This part is the lower deck and the arms of a micro quadcopter. 500 are needed a year.

Datum: the middle of the four motors, x sideways, y rearward.

- Motors at x ±46.5, y ±33.8, with M2 screws on a 9 mm circle, in line with x and y. At least three screws each. A 4.4 mm centre bore takes the shaft clip and a pressed-in foot.
- Flight board centred on the datum: M2 holes on a 20, 25.5 or 26.5 mm square, at any angle.
- Two rear columns: M2 screws at x ±8, y 40.5.
- Two camera side frames: M2 screws at x ±10.25, y −29.2 and −42.5. They butt against the front edge at y −46.2, from x 8 to 12.5 on each side.
- Loads: 2 N up at each motor, and a 50 N upward knock at any one.
- Motor leads lie along the arms. The deck must not short the boards.
- Wet grass and dust. Low mass matters most after strength. The shop can't cut carbon laminate.

The 50 N knock and the mass decide this plate. FR4 insulates, withstands about 300 MPa and is lighter than aluminium. It is routed in one piece, so the arms need no joints.

Each arm has two struts about 45° apart, which stiffen the pad against twist. At 3 mm thickness the cross strut alone would see 50 × 30.5 / 5.9 = 258 MPa near its root. It tapers from 4.2 to 3.0 mm toward the pad, where bending is least.

Each pad has three screw holes. A fourth, on the inner side, would thin the neck where the struts meet. The 20 mm board gets round holes. Short slots on the centre lines take both larger squares, turned by 45°, and the front one is on a tongue in the front window.

Four triangles and several openings in the belly take out mass. The outline's edges have 0.3 mm chamfers, so they don't cut the motor leads.

CAD program (FreeCAD, mm):

```python
"""Bottom plate."""

import FreeCAD as App
import Part
from FreeCAD import Vector
from math import sin, sqrt, tan

WHEELBASE = 115
MOTOR_Y = 33.8
MOTOR_X = sqrt((WHEELBASE / 2) ** 2 - MOTOR_Y ** 2)
BOTTOM_T = 3
CLEAR_D = 2.2
COLUMN_X, COLUMN_Y = 8, 40.5
CHEEK_SCREW_X = 10.25
CHEEK_LOW_SCREWS = (29.2, 42.5)  # ahead of the middle
TOE = 46.2  # the bottom plate's front edge, which the cheeks' toes hook over
EDGE_CHAMFER = 0.3  # broken by tumbling, as the router for glass laminate cuts no bevel
EDGE_SET_IN = 0.2
MOTOR_PCD = 9  # face of a 1204 or 1206 motor: M2 on a 9 mm circle; a pad takes three of its four screws
MOTOR_BORE = 4.4
STACK = 20  # flight board, 20 x 20
WHOOP_STACKS = (25.5, 26.5)  # flight boards 25.5 x 25.5 and 26.5 x 26.5, turned 45 degrees
STRUT_W, BRACE_W = 4, 3.8
STRUT_OUT = 36.5  # outer edge of the cross struts
STRUT_IN = STRUT_OUT - STRUT_W
TAPER = 0.3  # a side: the struts narrow toward the pad, and the cross strut widens at its root, where a knock bends it most
ROOT_OUT, ROOT_IN = STRUT_OUT + TAPER, STRUT_IN - TAPER
BRACE_IN = 10.3  # where the edges of the 45 degree struts would cross the x axis
BRACE_OUT = BRACE_IN + BRACE_W * sqrt(2)
APEX = (BRACE_IN + STRUT_IN + TAPER * (1 + sqrt(2)), STRUT_IN + TAPER, 1.9)  # where an arm's two struts meet
LOBE_REACH, LOBE_TIP, LOBE_ROOT, LOBE_R = 9.2, 2.1, 3, 0.8
ARM = [(MOTOR_X - LOBE_ROOT, STRUT_OUT - TAPER, 4), (MOTOR_X - LOBE_TIP, MOTOR_Y + LOBE_REACH, LOBE_R),
       (MOTOR_X + LOBE_TIP, MOTOR_Y + LOBE_REACH, LOBE_R), (MOTOR_X + LOBE_ROOT, MOTOR_Y + LOBE_ROOT, 3.4),
       (MOTOR_X + LOBE_REACH, MOTOR_Y + LOBE_TIP, LOBE_R), (MOTOR_X + LOBE_REACH, MOTOR_Y - LOBE_TIP, LOBE_R),
       (MOTOR_X + 3.5, MOTOR_Y - LOBE_ROOT, 2.4), (MOTOR_X + 3.1, MOTOR_Y - 7.8, LOBE_R),
       (BRACE_OUT + 26.4 - TAPER * sqrt(2), 26.4, 5), (BRACE_OUT + 3.6, 3.6, 2.2)]
BELLY_FRONT = [(0, -44, 12), (7.2, -42.4, 2), (7.6, -TOE - EDGE_SET_IN, LOBE_R), (13.1, -TOE - EDGE_SET_IN, LOBE_R), (13.3, -ROOT_OUT, 3)]
BELLY_SIDE = (22, 0, 2.8)
BELLY_REAR = [(12.3, ROOT_OUT, 3.5), (10.7, 43.7, 2.8), (6.3, 43.7, 2.8), (2.6, 39.4, 5)]
FRONT_TRIANGLE = [(12.9, -ROOT_IN, 2.5), (APEX[0], -APEX[1], APEX[2]), (BRACE_IN + 6.4, -6.4, 3),
                  (12.8, -6.4, 2.5), (12.6, -11.3, 2), (10.5, -12.9, 2), (10.5, -23, 3), (12.9, -25.5, 2.5)]
REAR_TRIANGLE = [(12.3, ROOT_IN, 4), (11.9, 25.3, 8), (10, 20, 6), (11.7, 13.6, 3), (13.6, 12, 2.5),
                 (14.6, 7.6, 2.4), (BRACE_IN + 7.6, 7.6, 3), APEX]
PORT_D, REAR_PORT_Y = 12.3, 27.6
CROSS_SLOT_Y, CROSS_SLOT = 13.2, (13.2, 5.8, 2.7)  # its rear edge leaves a wall to the board's slot
TONGUE_WINDOW = [(2.4, -21.1, 2.3), (2.4, -11.4, 1.5), (5.5, -11.4, 1.5), (5.5, -23.3, 3), (4.2, -26.2, 2),
                 (6.4, -29.5, 4), (5.9, -34.4, 5), (2.4, -37.2, 6)]
VENT_W = 1.9  # the slanted vents under the flight board
VENT_LINES = [((-3.9, 5.6), (7.3, 2.4)), ((7.3, 2.4), (4.5, 0)), ((4.5, 0), (-4.2, 2.3)),
              ((11.1, 0.9), (5.2, -3.9)), ((5.2, -3.9), (-4.7, -1.1)), ((-2.8, -5), (1.3, -6.1)), ((2.2, -4.5), (4, -4.3))]
VENT_ARCS = [((-4.2, 2.3), (-7.9, -0.3), (-5.9, -4.1)), ((1.3, -6.1), (3.5, -5.5), (5.2, -3.9))]


def face_of(curves):
    return Part.Face(Part.Wire([c.toShape() for c in curves]))


def outline(corners):
    """A face from corners, each rounded to the radius that is its third number."""
    points = [Vector(x, y, 0) for x, y, radius in corners]
    bends = []
    for i, corner in enumerate(points):
        radius = corners[i][2]
        back = (points[i - 1] - corner).normalize()
        ahead = (points[(i + 1) % len(points)] - corner).normalize()
        half = back.getAngle(ahead) / 2
        reach = radius / tan(half)
        middle = corner + (back + ahead).normalize() * (radius / sin(half) - radius)
        bends.append((corner + back * reach, middle, corner + ahead * reach))
    curves = []
    for (start, middle, end), following in zip(bends, bends[1:] + bends[:1]):
        curves += [Part.Arc(start, middle, end), Part.LineSegment(end, following[0])]
    return face_of(curves)


def flipped(corners, sx=1, sy=1):
    return [(sx * x, sy * y, *r) for x, y, *r in corners]


def both_sides(half):
    """The whole outline from its half at +x."""
    return half + [c for c in flipped(half, sx=-1)[::-1] if c[0]]


def pair(x, y):
    return [(x, y), (-x, y)]


def slot(start, end, width):
    """A straight slot with round ends, centred on start and end."""
    start, end = Vector(*start, 0), Vector(*end, 0)
    along = (end - start).normalize() * (width / 2)
    side = Vector(-along.y, along.x, 0)
    return face_of([Part.LineSegment(start - side, end - side),
                    Part.Arc(end - side, end + along, end + side),
                    Part.LineSegment(end + side, start + side),
                    Part.Arc(start + side, start - along, start - side)])


def arc_slot(start, middle, end, width):
    """A slot with round ends along a counterclockwise arc."""
    start, middle, end = (Vector(*p, 0) for p in (start, middle, end))
    center = Part.Arc(start, middle, end).toShape().Curve.Center
    a, m, b = ((p - center).normalize() * (width / 2) for p in (start, middle, end))
    up = Vector(0, 0, 1)
    return face_of([Part.Arc(start + a, middle + m, end + b),
                    Part.Arc(end + b, end + up.cross(b), end - b),
                    Part.Arc(end - b, middle - m, start - a),
                    Part.Arc(start - a, start - up.cross(a), start + a)])


def raised(face):
    return face.extrude(Vector(0, 0, BOTTOM_T))


def hole(x, y, diameter):
    return Part.makeCylinder(diameter / 2, BOTTOM_T, Vector(x, y, 0))


MOTORS = pair(MOTOR_X, MOTOR_Y) + pair(MOTOR_X, -MOTOR_Y)
MOTOR_HOLES = [(x + dx * MOTOR_PCD / 2, y + dy * MOTOR_PCD / 2) for x, y in MOTORS for dx, dy in ((0, 1), (0, -1), (x / MOTOR_X, 0))]
STACK_HOLES = pair(STACK / 2, STACK / 2) + pair(STACK / 2, -STACK / 2)
COLUMNS = pair(COLUMN_X, COLUMN_Y)
LOW_SCREWS = COLUMNS + [p for ahead in CHEEK_LOW_SCREWS for p in pair(CHEEK_SCREW_X, -ahead)]


def bottom_blank():
    """Belly, struts and motor pads with the four open triangles: the edges that are chamfered."""
    belly = outline(both_sides(BELLY_FRONT + flipped(ARM, sy=-1) + [BELLY_SIDE] + ARM[::-1] + BELLY_REAR))
    blank = raised(belly.makeOffset2D(-EDGE_SET_IN))
    for triangle in (FRONT_TRIANGLE, REAR_TRIANGLE):
        for side in (1, -1):
            blank = blank.cut(raised(outline(flipped(triangle, sx=side)).makeOffset2D(EDGE_SET_IN)))
    return blank


def bottom_openings():
    width, depth, radius = CROSS_SLOT
    faces = [outline(both_sides([(width / 2, CROSS_SLOT_Y - depth / 2, radius),
                                 (width / 2, CROSS_SLOT_Y + depth / 2, radius)])),
             outline(both_sides(TONGUE_WINDOW))]
    near, far = (side / sqrt(2) for side in WHOOP_STACKS)
    for dx, dy in ((1, 0), (0, 1), (-1, 0), (0, -1)):
        faces.append(slot((near * dx, near * dy), (far * dx, far * dy), CLEAR_D))
    for start, end in VENT_LINES:
        faces.append(slot(start, end, VENT_W))
    for points in VENT_ARCS:
        faces.append(arc_slot(*points, VENT_W))
    bores = [hole(0, REAR_PORT_Y, PORT_D)] + [hole(x, y, MOTOR_BORE) for x, y in MOTORS]
    return bores + [raised(face) for face in faces]


plate = bottom_blank()
plate = plate.makeChamfer(EDGE_CHAMFER, [e for e in plate.Edges if e.BoundBox.ZLength < 0.01])
screw_holes = [hole(x, y, CLEAR_D) for x, y in MOTOR_HOLES + STACK_HOLES + LOW_SCREWS]
plate = plate.cut(bottom_openings() + screw_holes)

result = plate.removeSplitter()
Part.show(result)
```
